The front wall of a crane cab is 3 mm steel sheet and leans outward by 7.7 degrees. It has an opening 1,580 mm wide and 1,610 mm high with corners of 30 mm radius. A pane of 6 mm laminated glass, 1,574 by 1,604 mm and about 38 kg, sits in the opening with its outer face flush with the sheet. The part must cover the gap and keep the pane from falling out, even if the driver leans on it with 1 kN. Ten a year are needed, for a dusty hall.

Because the wall leans outward, the glass rests against whatever lies outside it. A flat ring bonded over the joint holds the pane and keeps out dust, with no screws near the glass.

The ring is laser-cut in one piece from 3 mm aluminium 5052-H32, which does not rust where the adhesive covers it.

It is 50 mm wide: 30 mm lie on the steel and 20 mm reach over the opening. After the 3 mm gap, 17 mm are left on the glass. A driver who leans on the pane presses it against the ring, and so pulls the ring off the steel. The bond there is about 6,420 × 30 = 193,000 mm², so 1 kN spread round the ring pulls on it with 0.005 MPa on average. The glass presses up to 35 mm from the middle of that strip, which raises the pull at the opening's edge to 0.005 × (1 + 6 × 35 / 30) = 0.04 MPa. That is still little for a windscreen polyurethane, which holds more than 1 MPa.

The outer corners have a radius of 60 mm and the inner ones 10 mm, so the ring follows the opening at an even width.

The part in CadQuery (millimetres):

```python
"""Front window frame."""

import cadquery as cq

CAB_T = 3
FRONT_WINDOW = [(790, 250), (790, 1860), (-790, 1860), (-790, 250)]


def opening(outline, grow):
    """A window's cut-out, grown or shrunk all round."""
    (x, low), (_, top), (left, _) = outline[:3]
    return (
        cq.Workplane("XY")
        .center((x + left) / 2, (low + top) / 2)
        .rect(x - left + 2 * grow, top - low + 2 * grow)
        .extrude(CAB_T / 2, both=True)
        .edges("|Z")
        .fillet(30 + grow)
    )


result = opening(FRONT_WINDOW, 30).cut(opening(FRONT_WINDOW, -20))
```
